Needed: 2,000 pistons a year for a double-acting cylinder of 32 mm bore, 1.0 MPa.

z = 0 is the front, where a flat spacer 30.5 mm across lies against the piston. The rod's shoulder clamps that spacer. Through it come the rod's 10.98 mm pilot, to z = 3, and an M10 x 1 thread from 4.5 to 11.5. The thread is bonded and must be tightened from behind.

The piston carries a brittle ring magnet 31 x 25 x 3 next to the spacer, a seal 32 x 25 x 1.7 and a split guide ring 32 x 29 x 1.9. The magnet must take neither clamping nor blows.

With the rod out, the spacer strikes the rod cover with up to 0.15 J. With the rod in, the piston's back strikes the head wall at z = 12 with up to 0.15 J. Air enters there through a 2.5 mm hole in the bore between z = 9.4 and 12, and must always find room.

Everything here is round and must be concentric, so I turn it from 6061-T6 in one chucking: hub, grooves, pilot bore and thread.

The hub is 24.9 mm across and 3.1 mm long, 0.1 mm longer than the magnet. Clamping and blows therefore pass through the hub. An 11 mm bore takes the rod's pilot and centres the piston; M10 x 1 behind it only holds.

Body diameter is 31.4 mm. The guide ring stands out beyond it, so aluminium does not rub on the bore. Both grooves are 2 mm wide, with floors of 25 and 29 mm, and 0.8 mm of land between them.

The full diameter ends at z = 9.5. A 25 mm boss goes on to 12 mm and strikes the wall, which leaves a ring of room 2.5 mm long in front of the air hole. Two 3 mm holes in the boss, 16 mm apart, take a pin spanner.

CAD program (FreeCAD, mm):

```python
"""Piston."""

import FreeCAD as App
import Part
from FreeCAD import Vector

BORE = 32
STROKE = 75
TRAVEL = STROKE + 0.3  # from stop to stop; the rated stroke is held to +1.0/0
TUBE_L, FLANGE_T = 108, 10
EDGE = 0.3  # usual chamfer and lead-in
PISTON_THREAD = (10, 1)
HEAD_T = 4  # the bore is blind: the head wall is one with the tube
BORE_L = TUBE_L - HEAD_T
COVER_L = 25.2
PISTON_X = COVER_L + TRAVEL  # the spacer's front, rod in, from the rod cover's outer face
PILOT_BORE = 11
STUB_L, STUB_THREAD_L = 13, 7
SPACER_T = 1.5
MAGNET_BORE = 25
MAGNET_T = 3
HUB_D, HUB_L = MAGNET_BORE - 0.1, MAGNET_T + 0.1  # the hub, not the magnet, takes the clamping and the cover's blow
PISTON_D, PISTON_BODY_END, PISTON_STOP_D = BORE - 0.6, 9.5, 25
PISTON_L = FLANGE_T + BORE_L - PISTON_X - SPACER_T
PISTON_GROOVE_W, PISTON_SEAL_D, PISTON_SEAL_Z, WEAR_RING_D, WEAR_RING_Z = 2, 25, 3.9, 29, 6.7
SPANNER_HOLE, SPANNER_L, SPANNER_PITCH = 3, 3, 16
PISTON_OUT = [(HUB_D - 2 * EDGE, 0), (HUB_D, EDGE), (HUB_D, HUB_L), (PISTON_D - 0.4, HUB_L), (PISTON_D, HUB_L + 0.2),
              (PISTON_D, PISTON_BODY_END - EDGE), (PISTON_D - 2 * EDGE, PISTON_BODY_END), (PISTON_STOP_D, PISTON_BODY_END),
              (PISTON_STOP_D, PISTON_L - EDGE), (PISTON_STOP_D - 2 * EDGE, PISTON_L)]
PILOT_BORE_L = STUB_L - STUB_THREAD_L - SPACER_T + 0.2  # takes the thread's run-out too
PISTON_IN = [(PILOT_BORE + 2 * EDGE, 0), (PILOT_BORE, EDGE), (PILOT_BORE, PILOT_BORE_L - 0.5), (PISTON_THREAD[0], PILOT_BORE_L),
             (PISTON_THREAD[0], PISTON_L - EDGE), (PISTON_THREAD[0] + 2 * EDGE, PISTON_L)]


def half_section(outside, inside):
    """Half the section of a round piece, between two contours."""
    points = [Vector(d / 2, 0, z) for d, z in outside + inside[::-1]]
    return Part.Face(Part.makePolygon(points + points[:1]))


def band(d0, d1, z, width):
    """Half the section of a groove or a plain ring."""
    return half_section([(d1, z), (d1, z + width)], [(d0, z), (d0, z + width)])


def revolved(section):
    """A full turn of a half section about the Z axis."""
    return section.revolve(Vector(0, 0, 0), Vector(0, 0, 1), 360)


piston = revolved(half_section(PISTON_OUT, PISTON_IN))
piston = piston.cut(revolved(band(PISTON_SEAL_D, BORE, PISTON_SEAL_Z, PISTON_GROOVE_W)))
piston = piston.cut(revolved(band(WEAR_RING_D, BORE, WEAR_RING_Z, PISTON_GROOVE_W)))
for x in (-SPANNER_PITCH / 2, SPANNER_PITCH / 2):  # for a pin spanner
    piston = piston.cut(Part.makeCylinder(SPANNER_HOLE / 2, SPANNER_L, Vector(x, 0, PISTON_L), Vector(0, 0, -1)))

result = piston
Part.show(result)
```
